Back half of a toy robot's left hand, 100,000 a year. The hand turns endlessly at the wrist and has a movable thumb.

Datum: the centre of the hand's upper end, in the seam; sizes are (outward, up).

- Forearm: its end wall is 1.6 mm thick, begins 0.2 mm above the datum and has a 10.7 mm hole. A 9 × 1 mm O-ring gives the drag. The forearm's halves close round your stub.
- Front half: it shares a seam outline about 23 mm wide and 33 mm long. It has a 4.6 mm boss with a 1.8 mm pilot at (4.4, −9.4), and a 3 mm socket, 1.3 mm deep, for the thumb's pivot. An ST2.2 × 8 mm pan-head screw with a 4.2 mm head enters from your side. The front half's slot for the thumb is open down to the seam.
- Thumb: it pivots at (−4.8, −5.4), lies 4.2 to 9.2 mm ahead of the seam, has a 3.2 mm bore and is pressed forward by a 3 × 1 mm O-ring. Its root, 3.8 mm wide, swings from 190° to 235°, counted from outward by way of up.

A child may pull with 90 N along the forearm, or across it at the fingertips, 33 mm below the datum.

Half the wrist stub, half the palm and the thumb's pivot come out of one ABS moulding with 1.6 mm walls round the palm and a 3.2 mm end wall at the wrist. The fingers' walls are about 2 mm, and both knuckles are about 4 mm thick.

The stub is 12.5 mm thick, with a groove for an 11 × 1 mm O-ring and a 15.6 mm flange behind the forearm's wall. With the front half, its groove leaves a tube 11 mm outside and 5.6 mm inside. Pulled along, that is 90 / 70 = 1.3 MPa. Pulled across, it is 90 × 33 / 122 = 24 MPa, and ABS yields near 40 MPa. With the 9 × 1 mm O-ring the tube would be 9 mm outside and see 90 × 33 / 61 = 49 MPa, so it would bear at most about 70 N. The stub's halves are solvent-bonded as the hand is closed, so that they share the load. The hand can't be opened after that, so a broken thumb means a new hand.

The end walls of hand and forearm take the same moment. The palm's front and back walls are 22 mm apart, so each holds the hand's end wall with 90 × 33 / 22 = 135 N, up to 5.2 mm from the stub. Over the stub's width of 12.5 mm, a 1.6 mm wall would see 135 × 5.2 / 5.3 = 132 MPa. The end wall is therefore 3.2 mm thick, which leaves 135 × 5.2 / 21 = 33 MPa. The flange presses on the forearm's end wall with up to 90 × 33 / 14 = 212 N, about 2 mm from the side walls. That is 212 × 2 / 5.3 = 80 MPa in its 1.6 mm, and 212 × 2 / 21 = 20 MPa in 3.2 mm. These wall sums are rough, so the first samples must still be pulled across with 90 N.

The forearm's designer is asked for a 12.7 mm hole and an end wall that grows inward to 3.2 mm. The stub is long enough for that wall, and its flange lies where the forearm is wide enough for it to turn freely. The front half's designer is asked for the same stub and end wall, with a hollow 6.2 mm wide round the thumb's pivot, from the seam to 9.3 mm ahead of it, for the thumb and its post. The wrist fits and bears the 90 N only with both changes.

A post stands up to the thumb's O-ring and squeezes it to 0.85 mm. From it a 3 mm pin runs through the thumb into the front half, so it is held at both ends. A tongue closes the slot below the thumb. One screw from behind, in a sunk well, joins the halves and holds them while the bond sets.

The model, in build123d:

```python
"""Left hand back."""

import math
from functools import cache
from build123d import *

WALL = 1.6
DRAFT, BOSS_DRAFT, SHELL_DRAFT = 1.0, 0.6, 2.0  # degrees
PLAY = 0.2
CORD_SQUEEZED = 0.85
GROOVE_W = 1.3
WRIST_RING = 11
THUMB_RING = 3
LEAD = 0.3
PILOT_D, PILOT_L, CLEAR_D, BOSS_D = 1.8, 14, 2.4, 4.6
WELL_D, TUBE_D, SPIGOT = 4.7, 7.1, 0.8  # the well that a screw's head sinks into, and the cup that takes the boss
WRIST_D, WRIST_BORE, WRIST_FLANGE = WRIST_RING + 2 * CORD_SQUEEZED, 5.6, (15.6, 1.6)
END_WALL = 3.2  # of hand and forearm, where they meet at the wrist
WRIST_GAP = 0.2
HAND_CUFF = ([(-10.2, 0, 3.6), (5.8, 0, 3), (9.8, -5.4), (10, -10.2), (-3, -11.2), (-10.2, -10.2, 4.8)], (12.2, 13), 0.8)
HAND_PALM = ([(-3.4, -5), (9.2, -5), (9.4, -14), (7.4, -23), (0.8, -23), (0.6, -17.4, 6), (-3.4, -10)], (10.8, 12.4), 0.5)
HAND_PLATE = ([(4, -1), (10.2, -4.8, 6), (12.4, -12, 12), (12.4, -18.6), (4, -19.4)], (8.4, 12), 0.9)
HAND_ROLLS = [([(4, -16), (10.4, -16), (10.2, -22, 0.8), (4, -22.4)], (9.4, 11.6), 0.6), ([(3, -20), (8.4, -20), (8.2, -25.6, 0.8), (3, -26)], (8.6, 11.2), 0.6)]
FINGERS = [(6.6, -18), (6.6, -29.6, 1.6), (-0.6, -29.8, 9), (-6, -32.6, 3.4), (-11.6, -31, 2.4), (-8.6, -25.4, 7), (-2.6, -22.4), (1.4, -21.6), (1.4, -18)]
FINGER_STEPS = [(1, 0, 4.6), (1, 0.9, 11.4), (-1, 0.45, 13)]
FINGER_CORE = [(4, -19), (4, -26.8), (-1.4, -27.2), (-6.2, -29.8, 1), (-8, -29.2, 0.5), (-6.6, -27, 2), (-1.8, -24.8), (2.6, -24), (2.6, -19)]
KNUCKLE, KNUCKLE_D, KNUCKLE_Z = (3, -21), 7.4, 12.8
HAND_SCREW = (4.4, -9.4)
THUMB_AT = (-4.8, -5.4)
THUMB_Z = 4.2
THUMB_T = 5
THUMB_ANGLE = 215
THUMB_RANGE = (-25, 20)
THUMB_ROOT, THUMB_SOCKET = 3.8, 1.2  # width of the root; how far the pin enters its socket


def slope(degrees):
    return math.tan(math.radians(degrees))


def around(radius, degrees, about=(0, 0)):
    return about[0] + radius * math.cos(math.radians(degrees)), about[1] + radius * math.sin(math.radians(degrees))


def of_side(value, side):
    """A size that is one number, or (plus side, minus side)."""
    return value[side < 0] if isinstance(value, tuple) else value


def past(inset):
    """A room reaches a little past the seam, so that it opens the shell."""
    return max(inset, 0) / 4


def shrunk(points, by):
    """An outline with each side moved inward."""
    turn = math.copysign(1, sum(a[0] * b[1] - b[0] * a[1] for a, b in zip(points, [*points[1:], points[0]])))
    out = []
    for before, here, after in zip([points[-1], *points[:-1]], points, [*points[1:], points[0]]):
        u, v = (Vector(here[:2]) - Vector(before[:2])).normalized(), (Vector(after[:2]) - Vector(here[:2])).normalized()
        move = Vector(-u.Y - v.Y, u.X + v.X) * (turn * by / (1 + u.dot(v)))
        convex = math.copysign(1, turn * u.cross(v).Z)
        out.append((here[0] + move.X, here[1] + move.Y, *[max(r - convex * by, 0.2) for r in here[2:]]))
    return out


def outline(points, z=0.0):
    """A closed wire through corners (x, y) or (x, y, radius)."""
    edges, ends = [], []
    for before, here, after in zip([points[-1], *points[:-1]], points, [*points[1:], points[0]]):
        corner = Vector(*here[:2], z)
        if len(here) == 2:
            ends.append((corner, corner))
            edges.append([])
            continue
        u, v = (Vector(*before[:2], z) - corner).normalized(), (Vector(*after[:2], z) - corner).normalized()
        half = math.acos(u.dot(v)) / 2
        a, b = corner + u * (here[2] / math.tan(half)), corner + v * (here[2] / math.tan(half))
        ends.append((a, b))
        edges.append([Edge.make_three_point_arc(a, corner + (u + v).normalized() * (here[2] / math.sin(half) - here[2]), b)])
    return Wire([e for arc, here, after in zip(edges, ends, [*ends[1:], ends[0]]) for e in (*arc, Edge.make_line(here[1], after[0]))])


def prism(points, z0, z1, draft=None, inset=0.0):
    """An outline at z0 drawn to z1, narrowing by the draft (widening if it is negative)."""
    narrowing = abs(z1 - z0) * slope(DRAFT if draft is None else draft)
    if not narrowing:
        return Solid.extrude(Face(outline(shrunk(points, inset), z0)), (0, 0, z1 - z0))
    return Solid.make_loft([outline(shrunk(points, inset), z0), outline(shrunk(points, inset + narrowing), z1)], ruled=True)


def rectangle(x0, y0, x1, y1, *radius):
    return [(x0, y0, *radius), (x1, y0, *radius), (x1, y1, *radius), (x0, y1, *radius)]


def block(x0, y0, x1, y1, z0, z1, draft=None):
    return prism(rectangle(x0, y0, x1, y1), z0, z1, draft)


def turned(profile, at=(0, 0), side=1):
    """A solid of revolution about Z from its (radius, height) outline; a third number rounds a corner."""
    if any(len(corner) > 2 for corner in profile):
        face = Plane.XZ.location * Face(outline([(r, side * z, *rounded) for r, z, *rounded in profile]))
    else:
        face = Face(Wire.make_polygon([(r, 0, side * z) for r, z in profile]))
    return Pos(*at) * Rot(0, 0, 17) * Solid.revolve(face, 360, Axis.Z)


def post(at, d, z0, z1, draft=None):
    """A round post of diameter d at z0 that narrows toward z1 (a widening pin, if the draft is negative)."""
    return turned([(0, z0), (d / 2, z0), (d / 2 - abs(z1 - z0) * slope(BOSS_DRAFT if draft is None else draft), z1), (0, z1)], at)


def lying(profile, along, at=(0, 0)):
    """A solid of revolution whose axis lies in the seam, along X or Y."""
    face = Face(Wire.make_polygon([(s, 0, r) if along == "X" else (0, s, r) for r, s in profile]))
    axis = Axis.X if along == "X" else Axis.Y
    return Pos(*at) * Solid.revolve(face.rotate(axis, 90), 360, axis)


def bearing(d, s0, s1, along, at=(0, 0)):
    return lying([(0, s0), (d / 2, s0), (d / 2, s1), (0, s1)], along, at)


def dome(at, d, z0, rise, side=1, skirt=0.5):
    """A round cap with a crowned top."""
    r = d / 2
    rim, top, foot = Vector(r, 0, side * z0), Vector(0, 0, side * (z0 + rise)), side * (z0 - skirt)
    arc = Edge.make_three_point_arc(rim, Vector(r / 2, 0, side * (z0 + crown_height(r, rise, r / 2))), top)
    corners = [top, Vector(0, 0, foot), Vector(r + skirt * slope(5), 0, foot), rim]
    return Pos(*at) * Solid.revolve(Face(Wire([arc, *(Edge.make_line(a, b) for a, b in zip(corners, corners[1:]))])), 360, Axis.Z)


def crown_height(r, rise, at):
    radius = (r * r + rise * rise) / (2 * rise)
    return math.sqrt(radius * radius - at * at) - radius + rise


def formed(adds, cuts=(), within=()):
    """Bodies united, less others, kept within others again."""
    with BuildPart() as form:
        for body in adds:
            add(body)
        for body in cuts:
            add(body, mode=Mode.SUBTRACT)
        for body in within:
            add(body, mode=Mode.INTERSECT)
    return form.part


def fan(about, first, last, half_width, reach):
    """What a bar of that half width sweeps as it turns about a pivot from the first angle to the last."""
    angles = [first + (last - first) * k / 3 for k in range(4)]
    heel = around(half_width / math.cos(math.radians(last - first) / 2), (first + last) / 2 + 180, about)
    corner = lambda a, out, way: around(out, a, around(half_width, a + 90 * way, about))
    return [corner(first, 0, -1), corner(first, reach, -1), *(around(1.2 * reach, a, about) for a in angles[1:3]), corner(last, reach, 1), corner(last, 0, 1), heel]


def half_space(side, inset=0.0):
    return block(-40, -60, 40, 40, -past(inset) * side, 30 * side, 0)


def slab(points, depth, edge, side, inset=0.0, back=0.0):
    """A drafted step with a broken edge, set back from its outline; with an inset the room in it."""
    top, edge = of_side(depth, side) - inset, edge * (not inset)
    narrowing = inset + back + (top - edge) * slope(DRAFT)
    levels = [(inset + back, -past(inset)), (narrowing, top - edge), *[(narrowing + edge, top)] * bool(edge)]
    return Solid.make_loft([outline(shrunk(points, by), side * z) for by, z in levels], ruled=True)


@cache
def hand_form(side, inset=0.0):
    steps = [(back, depth) for own, back, depth in FINGER_STEPS if own == side]
    bodies = [slab(*step, side, inset) for step in (HAND_CUFF, HAND_PALM, HAND_PLATE)]
    if inset:
        return formed([*bodies, prism(FINGER_CORE, -past(inset) * side, side * (steps[-1][1] - inset), BOSS_DRAFT, inset - WALL)])
    return formed([*bodies, *(slab(*step, side) for step in HAND_ROLLS), *(slab(FINGERS, depth, 0.5, side, back=back) for back, depth in steps)])


def within(form, side, features):
    """Bosses and ribs, trimmed where they reach the middle of the wall."""
    beyond = block(-90, -90, 90, 260, 0, 70 * side, 0).cut(form(side, WALL / 2))
    return [max(feature.cut(beyond).solids(), key=lambda s: s.volume) for feature in features]


def heights(body, at):
    """Where a line along Z through that place meets the body's faces."""
    return [point for point, _ in body.find_intersection_points(Axis((*at, 0), (0, 0, 1)))]


def skin_height(form, side, at):
    """The least height of the outer face over a small circle."""
    return min(max(side * hit.Z for hit in heights(form(side), around(PILOT_D / 2, a, at))) for a in (0, 90, 180, 270))


def screw_boss(at, side, tip=0.0):
    """The boss that a screw cuts its thread in; its tip lies at that height toward its own side."""
    r = BOSS_D / 2
    return turned([(0, tip), (r - LEAD, tip), (r, tip + LEAD), (r + 40 * slope(0.5), tip + 40), (0, tip + 40)], at, side)


def pilot(form, at, side, tip=0.0, floor=None):
    floor = min(skin_height(form, side, at) - 1.3, tip + PILOT_L) if floor is None else floor
    return post(at, PILOT_D, side * (tip - 0.1), side * floor)


def screw_tube(at, side, seat=0.0):
    """The tube under a screw's head, with a cup for the boss of the other half."""
    cup, r = (BOSS_D + 0.15) / 2, TUBE_D / 2
    return turned([(0, seat), (cup, seat), (cup + 0.1, seat - SPIGOT), (r, seat - SPIGOT), (r + 45 * slope(BOSS_DRAFT), seat + 45), (0, seat + 45)], at, side)


def screw_well(at, side, seat=0.0):
    r = WELL_D / 2
    return turned([(0, seat - 1), (CLEAR_D / 2, seat - 1), (CLEAR_D / 2, seat + WALL), (r, seat + WALL), (r + 45 * slope(BOSS_DRAFT), seat + 45), (0, seat + 45)], at, side)


def peg(at, d, root, tip, fit=1.5, draft=BOSS_DRAFT):
    """A peg with a lead-in; it has the diameter d so far behind its tip."""
    way, r = math.copysign(LEAD, tip - root), lambda behind: d / 2 + (behind - fit) * slope(draft)
    return turned([(0, root), (r(abs(tip - root)), root), (r(LEAD), tip - way), (r(LEAD) - LEAD, tip), (0, tip)], at)


def half_bush(profile, side, at=(0, 0)):
    """One half of a flanged stub that lies in the seam along Y."""
    return formed([lying(profile, "Y", at)], [], [half_space(side)])


def groove(outer, ring_bore, at, way, width=GROOVE_W):
    """The part of a profile that takes an O-ring."""
    before, after = at - way * width / 2, at + way * width / 2
    return [(outer, before), (ring_bore / 2, before), (ring_bore / 2, after), (outer, after)]


def stub_profile(root, wall_at, way, wall, d, bore_d, flange_size, ring_bore, groove_w):
    """A swivel's stub and flange: it passes a hole of diameter d in a wall that begins at wall_at, and holds behind it.
    The O-ring lies near the wall's beginning, where the stub is bent least."""
    neck, hollow, flange, behind = (d - PLAY) / 2, bore_d / 2, flange_size[0] / 2, wall_at + way * (wall + 0.2)
    cone, end = lambda r: way * (flange - r) * slope(SHELL_DRAFT), behind + way * flange_size[1]
    return [(hollow, root), (neck, root), *groove(neck, ring_bore, wall_at + way * WALL / 2, way, groove_w), (neck, behind - cone(neck)),
            (flange, behind), (flange, end), (hollow, end + cone(hollow))]


THUMB_SWEEP = fan(THUMB_AT, THUMB_ANGLE + THUMB_RANGE[0], THUMB_ANGLE + THUMB_RANGE[1], THUMB_ROOT / 2 + 0.1, 8)


def hand_notches(side):
    # the thumb's slot, and the hollow for it in the front half's end wall
    thumb = [prism(THUMB_SWEEP, 0, THUMB_Z + THUMB_T + 0.1, 0.5), post(THUMB_AT, 6.2, 0, THUMB_Z + THUMB_T + 0.1)]
    return [bearing(WRIST_BORE, -END_WALL - 1, 7, "Y"), *thumb * (side > 0)]


def thumb_sill():
    """A tongue of the back half closes the thumb's slot below the thumb."""
    top, heel = THUMB_Z - 0.4, HAND_CUFF[0]
    return formed([prism(heel, -0.5, top, DRAFT, 0.1)], [prism(heel, -1, top + 1, 0, WALL - 0.1)], [prism(THUMB_SWEEP, -0.5, top, DRAFT, 0.1)])


def hand_half(side):
    """Palm and finger block in one; the thumb turns on a pin that bridges both halves, and an O-ring presses it against the front one.
    The stub's halves are solvent-bonded."""
    stub, pin_end = stub_profile(-1, WRIST_GAP, 1, END_WALL, WRIST_D, WRIST_BORE, WRIST_FLANGE, WRIST_RING, GROOVE_W), THUMB_Z + THUMB_T + THUMB_SOCKET
    with BuildPart() as part:
        add([hand_form(side), half_bush(stub, side)])
        if side > 0:
            r = KNUCKLE_D / 2
            add([turned([(0, 0), (r + 0.2, 0), (r, KNUCKLE_Z - 0.4), (r - 0.4, KNUCKLE_Z), (0, KNUCKLE_Z)], KNUCKLE), dome(KNUCKLE, KNUCKLE_D - 1.6, KNUCKLE_Z + 0.1, 0.9)])
        add(hand_form(side, WALL), mode=Mode.SUBTRACT)
        add(within(hand_form, side, [block(-12, -END_WALL, 12, 0.4 - WALL, 0, 16 * side, -0.5)]))  # the end wall grows inward
        add(hand_notches(side), mode=Mode.SUBTRACT)
        if side > 0:
            add(within(hand_form, 1, [screw_boss(HAND_SCREW, 1), post(THUMB_AT, 5.2, THUMB_Z + THUMB_T, 16, -DRAFT)]))
            add([pilot(hand_form, HAND_SCREW, 1), post(THUMB_AT, THUMB_RING, THUMB_Z + THUMB_T - 0.1, pin_end + 0.1)], mode=Mode.SUBTRACT)
        else:
            add(within(hand_form, -1, [screw_tube(HAND_SCREW, -1), post(THUMB_AT, THUMB_RING + 1.8, THUMB_Z - CORD_SQUEEZED, -16, -0.5)]))
            add([peg(THUMB_AT, THUMB_RING, THUMB_Z - 1.5, pin_end, THUMB_T + THUMB_SOCKET), thumb_sill()])
            add(screw_well(HAND_SCREW, -1), mode=Mode.SUBTRACT)
    return part.part


@cache
def make_left_hand_back():
    return hand_half(-1)


result = make_left_hand_back()
```
